By this part a hand turns, and food lifts, the blade of a food mill. Heights are from the table. The shaft turns and slides in two 6.3 mm bearings, at 17.3 to 18.1 mm and 64.5 to 65.7 mm, and may rise 14 mm before it must stop against the upper one's lower end. A blade hub, bored 6.02 mm, ends against a stop at 29.1 mm. The crossbar with the upper bearing, its top at 67.5 mm there, may rise only 2 mm when freed. A spring of 10 mm bore passes over the shaft from below. The knob, 37 mm wide, turns on a parallel 6 mm pin: its washer, with a 6.4 mm hole, rests at 149.4 mm, and the pin must pass 177.4 but not 182 mm. The knob stays within 100 mm of the axis and clears a rim 84 mm high. A push of 40 N at 162 mm should give at least 2.5 Nm.

One 6 mm rod, bent twice, serves as shaft, arm and pin. A throw of 75 mm turns 40 N into 3 Nm and keeps the 37 mm knob inside the 100 mm circle. The arm climbs from 77 to 127 mm, which carries the knob well over the rim.

The tip starts at 1 mm, clear of the table. After a 14 mm lift its full diameter starts at 16 mm, so it still fills the lower bearing.

All four stops are pairs of ears pinched out of the rod, 8.6 mm across: too wide for the bearings and the knob's washer, narrow enough for the spring. They are pinched after the crossbar is on, and need no added collars.

Pinching weakens the rod. After the 14 mm lift, the pair at the upper bearing sees 40 × 111 / 18.5 = 240 MPa in bending, and with torque I estimate about 340. Soft stainless 304 would yield near 230, so the rod is cold-drawn, with a yield of 500 MPa.

The model, in FreeCAD:

```python
"""Crank."""

import math

import FreeCAD as App
import Part
from FreeCAD import Vector

FOOT_WIRE = 4
BOWL_T = 0.7
LATCH_Z = 68.5  # top of the crossbar; round the shaft it is sunk by PANEL_DEPTH
DISC_T = 0.6
CONE_R = 53
PEAK_R = 13
CONE_SLOPE = 19
ROD = 6
CRANK_R = 75
CRANK_BEND = 12
ELBOW_Z = 77
WRIST_Z = 127
LIFT = 14  # the blade rides over pips and cores that the spring cannot crush
TIP_Z, PIN_Z, TIP_CHAMFER = 1, 180.5, 1  # the rod's ends; at full lift the tip still fills the lower bearing
EAR_SPAN, EAR_ROOT, EAR_T, EAR_H = 8.6, 3.6, 1.6, 2.2  # pairs of stops, pinched out of the rod in the crank's plane
BAR_FLOAT = 2  # unlatched, the crossbar rises so far to its stop
HUB_H = 10
BAR_T = 1.2
PANEL_DEPTH = 1
BAR_NECK = 1.8
WASHER_T = 1.6
KNOB_Z = 147
BOSS_FOOT = 4
SEAT_Z = FOOT_WIRE + BOWL_T
CONE_H = (CONE_R - PEAK_R) * math.tan(math.radians(CONE_SLOPE))
HUB_Z = SEAT_Z + CONE_H + DISC_T
PANEL_Z = LATCH_Z - PANEL_DEPTH
WASHER_Z = KNOB_Z + BOSS_FOOT - WASHER_T


def bend(before, corner, after):
    u = (before - corner).normalize()
    v = (after - corner).normalize()
    half = u.getAngle(v) / 2
    setback = CRANK_BEND / math.tan(half)
    middle = corner + (u + v).normalize() * (CRANK_BEND / math.sin(half) - CRANK_BEND)
    return Part.Arc(corner + u * setback, middle, corner + v * setback)


def crank_path():
    tip, elbow, wrist, pin = [
        Vector(0, 0, TIP_Z),
        Vector(0, 0, ELBOW_Z),
        Vector(CRANK_R, 0, WRIST_Z),
        Vector(CRANK_R, 0, PIN_Z),
    ]
    lower = bend(tip, elbow, wrist)
    upper = bend(elbow, wrist, pin)
    curves = [
        Part.LineSegment(tip, lower.StartPoint),
        lower,
        Part.LineSegment(lower.EndPoint, upper.StartPoint),
        upper,
        Part.LineSegment(upper.EndPoint, pin),
    ]
    return Part.Wire([c.toShape() for c in curves])


profile = Part.Wire([Part.makeCircle(ROD / 2, Vector(0, 0, TIP_Z))])
crank = crank_path().makePipeShell([profile], True, False)
tip_edges = [e for f in crank.Faces if isinstance(f.Surface, Part.Plane) for e in f.Edges]
crank = crank.makeChamfer(TIP_CHAMFER, tip_edges)

ear_places = [
    (0, 0, HUB_Z + HUB_H),  # the hub is welded against these
    (0, 0, PANEL_Z - BAR_T - BAR_NECK - LIFT - EAR_H),  # these end the lift, under the crossbar
    (0, 0, PANEL_Z + BAR_FLOAT),  # these keep the unlatched crossbar off the elbow
    (CRANK_R, 0, WASHER_Z - EAR_H),  # these carry the knob
]
notches = [
    Part.makeBox(ROD, ROD, EAR_H, Vector(x + side * (EAR_ROOT + ROD) / 2 - ROD / 2, y - ROD / 2, z))
    for x, y, z in ear_places
    for side in (-1, 1)
]
ears = [
    Part.makeBox(EAR_SPAN, EAR_T, EAR_H, Vector(x - EAR_SPAN / 2, y - EAR_T / 2, z))
    for x, y, z in ear_places
]

result = crank.cut(notches).fuse(ears).removeSplitter()
Part.show(result)
```
